On the front end of a ball screw, inside an electric cylinder's rod, something must keep a loose plastic sleeve on its 13.9 mm journal and give a spanner a hold while a right-hand locknut is tightened at the screw's other end. From the journal's front shoulder, the screw has a 2 mm relief and then an M10 thread that ends 12 mm ahead; the sleeve ends 0.3 mm behind the shoulder, and its air holes, which must stay open, begin 10 mm from the axis. With the rod fully in, the tip enters a pocket 24 mm across whose floor is 14.5 mm ahead of the shoulder. The stop carries no thrust, and 400 a year are needed.

This is a lightly loaded nut, so free-cutting steel 11SMnPb30 is enough. It is turned and tapped from bar, and two flats are milled.

It seats on the screw's shoulder, not on the sleeve, which keeps its 0.3 mm of end play and can turn. Thread locker holds the stop there.

The diameter is 20 mm. That covers the journal's end, stops exactly where the sleeve's air holes begin and leaves 2 mm all round in the pocket. The length is 12 mm, flush with the screw's end, with about 9 mm of full thread in use and 2.5 mm left to the pocket's floor.

The flats are 17 mm apart and run 6 mm back from the front end, half the length. A common open spanner fits there, and a thicker jaw only stands out ahead. While the locknut is turned, its drag on the screw tightens the stop's right-hand thread instead of loosening it.

The model, in OpenSCAD:

```openscad
// Tip stop. Seats on the screw's shoulder with thread locker, and leaves the sleeve free to turn.
//
// z = 0 is its front end, and the face at z = STOP_L seats on the shoulder.

$fn = 96;

LEAD_IN = 0.5;
TIP_M = 10;
STOP_D = 20;
STOP_L = 12;
STOP_AF = 17;

// Bored disc with its outer edges chamfered
module ring() {
    rotate_extrude()
        polygon([
            [TIP_M / 2, 0],
            [STOP_D / 2 - LEAD_IN, 0],
            [STOP_D / 2, LEAD_IN],
            [STOP_D / 2, STOP_L - LEAD_IN],
            [STOP_D / 2 - LEAD_IN, STOP_L],
            [TIP_M / 2, STOP_L]
        ]);
}

difference() {
    ring();

    // Wrench flats, on the front half of the length
    for (y = [STOP_AF, -STOP_AF])
        translate([0, y, 0])
            cube([STOP_D, STOP_AF, STOP_L], center = true);
}
```
